Under a vacuum cleaner's paper bag lies a felt motor filter, 150 × 60 × 5 mm. Design the support that keeps the bag off the filter, lets air through, and holds the filter down.

Datum: the filter's centre and top face, x along its length. Four posts in the bag box stand at (±95, ±25). Each has a 5 mm shoulder at z 4 and, above it, a tip 3.06 mm across and 2 mm high. The bag's base, 252 × 80 mm, rests at z 6 and carries up to 1.5 kg of dust. The box leaves 255 × 80 mm of room. Its floor lies at z -11, and six ribs 1.6 mm thick rise from it to z -5 to carry the filter: four along x, 48 mm long, centred on (±46, ±10), and two across, 40 mm long, at x ±4.

It must come out by hand when the filter is changed. 4,000 a year.

The posts fix the height: a plate 2 mm thick fills the space between their shoulders and the bag. I mould it in PP, 244 × 74 mm, which covers almost the whole base of the bag and still drops into the box.

Its four 3 mm holes press onto the 3.06 mm tips, so it stays put. The windows alone wouldn't let it be pulled off by hand: they are 10 mm wide, too narrow for a fingertip, and so is the gap round the plate. A finger hole of 25 mm along x and 30 mm across, centred on (±105, 0), therefore takes the place of two windows at each end. The floor lies 15 mm under the plate there, so a finger can hook beneath it and lift one end after the other.

Twenty-four windows of 10 × 27 mm and the two finger holes open about 43 % of the plate. The bars between the windows are 5 to 7 mm wide, and the row at the posts has no windows. The finger holes cut into that row and leave bars of 4.5 mm at their two ends along x, but 8 mm of plate stays between each hole and the posts.

Twenty pegs, 3 mm thick and 4 mm long, reach down from the bars to the filter. They hold it flat, and they also prop the middle of the grid, which would otherwise span 190 mm between the posts.

The part in CadQuery (millimetres):

```python
"""Bag grid. Carries the bag clear of the motor filter, which its pegs hold down.

The brief's datum, the centre of the filter's top face, lies at (0, -70, 288) here; the axes run the same way.
"""

import cadquery as cq

SIDES = (1, -1)

PLATE, THIN = 3, 2  # thickness of the sheet-metal deck under the box, and of this grid
LIGHT_WALL = 2.5
DECK_Z = 266
DECK_TOP = DECK_Z + PLATE
FAN_AT = (0, -70)
BOX_Z = DECK_TOP + 5.5
BOX_FLOOR = BOX_Z + LIGHT_WALL
MOTOR_FILTER, MOTOR_FILTER_Z, GRID_Z = (150, 60, 5), BOX_FLOOR + 6, BOX_FLOOR + 15


def windows(centres, w, h, r):
    """Rectangles with rounded corners, about the given centres."""
    return cq.Sketch().push(centres).rect(w, h).reset().vertices().fillet(r).reset()


top = cq.Workplane("XY", origin=(*FAN_AT, GRID_Z + THIN))
underside = cq.Workplane("XY", origin=(*FAN_AT, GRID_Z))

plate = top.placeSketch(windows([(0, 0)], 244, 74, 6)).extrude(-THIN, taper=2)

slot_centres = [(side * x, s * 17) for side in SIDES for x in range(8, 98, 15) for s in SIDES]
slots = top.placeSketch(windows(slot_centres, 10, 27, 3)).extrude(-THIN, taper=-2)

# finger holes, to lift it off its posts
finger_holes = top.placeSketch(windows([(105, 0), (-105, 0)], 25, 30, 8)).extrude(-THIN, taper=-2)

pegs = (
    underside.pushPoints([(x, y) for x in (-60.5, -30.5, 0, 30.5, 60.5) for y in (-26, -10, 10, 26)])
    .circle(3 / 2)
    .extrude(MOTOR_FILTER_Z + MOTOR_FILTER[2] - GRID_Z, taper=2)
)

post_holes = underside.rarray(190, 50, 2, 2).circle(3 / 2).extrude(THIN)

result = plate.cut(slots).cut(finger_holes).union(pegs).cut(post_holes)
```
